This is the sloping front cover of a fire-fighting robot, over batteries, valves and the cannon's turning gear. Datum: floor under the middle axle, x toward the tail.

- Sill at 620 high: M6 screws from below at x = −760, −460, −160 and y = ±432.
- Front panel: ends at x = −815 on the sides and at x = −827, 814 high, on top.
- Deck cover: 497 half width, shoulders of radius 50; its front edge is 993 high at x = −109 on top and plumb at x = −100 on the sides.
- Turning gear: upright, 160 across, at x = −290.
- Batteries and clamp lift out upward: x from −768 to −592, y to ±356.
- Lid: 792 wide and 420 up the slope, starting 60 above the point x = −865, z = 805; fourteen M6 screws 13 inside its edge.

Spray and radiant heat. 20 a year.

Radiant heat rules out plastic, so this is 1.9 mm DC01 steel. Top, shoulders, sides and feet are one sheet: the laser cuts it, the feet are bent, and then the shoulders are rolled to the deck's radius of 50. One piece leaves no seam along the shoulders.

Front panel and deck set a slope of 14 degrees. The rear edge is mitred over the shoulder and plumb on the sides, 2 mm from the deck's.

The feet turn inward by 82 mm, which hides the sill screws under the cover. Six holes of 8.7 take pressed-in M6 nuts.

The lid's window is 740 × 368, so the batteries lift straight out with 14 mm to spare at each end of their clamp. It leaves a land of 26 mm all round for a seal, with fourteen more nuts in it. The hole for the turning gear is 172 across. On a slope that leaves about 3 mm fore and aft and 6 at the sides.

The part in CadQuery (millimetres):

```python
"""Nose shell."""

import math
import cadquery as cq

CLINCH_HOLE = 8.7
SKIN = 1.9
SILL_Z = 620
HALF = 497
EDGE_R = 50
NOSE_X = -865
SEAM_X = -110
NOSE_Z = 805
NOSE_SLOPE = 14
DECK_SLOPE = 5.5
FOOT_Y, SILL_SCREW_Y, FOOT_R = 415, 432, 2  # the covers' feet
NOSE_SCREW_X = (-760, -460, -160)
LID_V, LID_HALF, LID_LAP = (60, 480), 396, 26  # the lid over batteries and valves; v: up the slope from the point (NOSE_X, NOSE_Z)
PAN_X = -290
SWIVEL_D = 160


def sin(degrees):
    return math.sin(math.radians(degrees))


def cos(degrees):
    return math.cos(math.radians(degrees))


def tan(degrees):
    return math.tan(math.radians(degrees))


SEAM_Z = NOSE_Z + (SEAM_X - NOSE_X) * tan(NOSE_SLOPE)
LID = cq.Plane(
    origin=(NOSE_X, 0, NOSE_Z),
    xDir=(cos(NOSE_SLOPE), 0, sin(NOSE_SLOPE)),
    normal=(-sin(NOSE_SLOPE), 0, cos(NOSE_SLOPE)),
)


def lid_screws(ends, half):
    """Six along each long edge of a lid, and one in the middle of each short one."""
    x0, x1, y = ends[0] + LID_LAP / 2, ends[1] - LID_LAP / 2, half - LID_LAP / 2
    long_edges = [(x, y * k / 5) for x in (x0, x1) for k in range(-5, 6, 2)]
    return long_edges + [((x0 + x1) / 2, -y), ((x0 + x1) / 2, y)]


def make_shell(top, slope, side_view, screw_x):
    """A cover bent from one sheet: top, rolled shoulders, sides and inward feet. top is a point (x, z) of its crown."""
    crown = cq.Plane(origin=(top[0], 0, top[1]), xDir=(0, 1, 0), normal=(cos(slope), 0, sin(slope)))
    bend = FOOT_R + SKIN
    inner_r = EDGE_R - SKIN

    skin = (
        cq.Workplane(crown)
        .moveTo(HALF, -700)
        .lineTo(HALF, -EDGE_R)
        .tangentArcPoint((-EDGE_R, EDGE_R))
        .lineTo(EDGE_R - HALF, 0)
        .tangentArcPoint((-EDGE_R, -EDGE_R))
        .lineTo(-HALF, -700)
        .lineTo(SKIN - HALF, -700)
        .lineTo(SKIN - HALF, -EDGE_R)
        .tangentArcPoint((inner_r, inner_r))
        .lineTo(HALF - EDGE_R, -SKIN)
        .tangentArcPoint((inner_r, -inner_r))
        .lineTo(HALF - SKIN, -700)
        .close()
        .extrude(1200, both=True)
    )
    above_feet = cq.Workplane("XY", origin=(0, 0, SILL_Z + bend)).box(
        2000, 2 * HALF + 100, 1000, centered=(True, True, False)
    )
    foot = (
        cq.Workplane("YZ")
        .moveTo(FOOT_Y, SILL_Z)
        .lineTo(HALF - bend, SILL_Z)
        .tangentArcPoint((bend, bend))
        .lineTo(HALF, SILL_Z + bend + 1)
        .lineTo(HALF - SKIN, SILL_Z + bend + 1)
        .lineTo(HALF - SKIN, SILL_Z + bend)
        .tangentArcPoint((-FOOT_R, -FOOT_R))
        .lineTo(FOOT_Y, SILL_Z + SKIN)
        .close()
        .extrude(1300, both=True)
    )
    side = cq.Workplane("XZ").polyline(side_view).close().extrude(HALF + 1, both=True)
    screws = (
        cq.Workplane("XY", origin=(0, 0, SILL_Z))
        .pushPoints([(x, y) for x in screw_x for y in (-SILL_SCREW_Y, SILL_SCREW_Y)])
        .circle(CLINCH_HOLE / 2)
        .extrude(SKIN)
    )
    return (
        skin.intersect(above_feet)
        .union(foot)
        .union(foot.mirror("XZ"))
        .intersect(side)
        .cut(screws)
    )


def seam(gap):
    """The joint between nose and deck, from the sill up: plumb on the side, mitred over the shoulder."""
    lean, rise = (NOSE_SLOPE + DECK_SLOPE) / 2, EDGE_R + 2
    x = SEAM_X + gap
    return [(x + rise * tan(lean), SILL_Z), (x + rise * tan(lean), SEAM_Z - rise), (x - rise * tan(lean), SEAM_Z + rise)]


x, z = NOSE_X + EDGE_R, NOSE_Z + EDGE_R * (tan(NOSE_SLOPE) - 1 / cos(NOSE_SLOPE))
view = [(x - 2 * EDGE_R * sin(NOSE_SLOPE), z + 2 * EDGE_R * cos(NOSE_SLOPE)), (x, z), (x, SILL_Z), *seam(-1)]

swivel_hole = (
    cq.Workplane(LID)
    .moveTo((PAN_X - NOSE_X) / cos(NOSE_SLOPE), 0)
    .circle((SWIVEL_D + 12) / 2)
    .extrude(-SKIN)
)
opening = (
    cq.Sketch()
    .rect(LID_V[1] - LID_V[0] - 2 * LID_LAP, 2 * (LID_HALF - LID_LAP))
    .vertices()
    .fillet(15)
)
lid_opening = cq.Workplane(LID).center(sum(LID_V) / 2, 0).placeSketch(opening).extrude(-SKIN)
lid_holes = (
    cq.Workplane(LID)
    .pushPoints(lid_screws(LID_V, LID_HALF))
    .circle(CLINCH_HOLE / 2)
    .extrude(-SKIN)
)

result = (
    make_shell((NOSE_X, NOSE_Z), NOSE_SLOPE, view, NOSE_SCREW_X)
    .cut(swivel_hole)
    .cut(lid_opening)
    .cut(lid_holes)
)
```
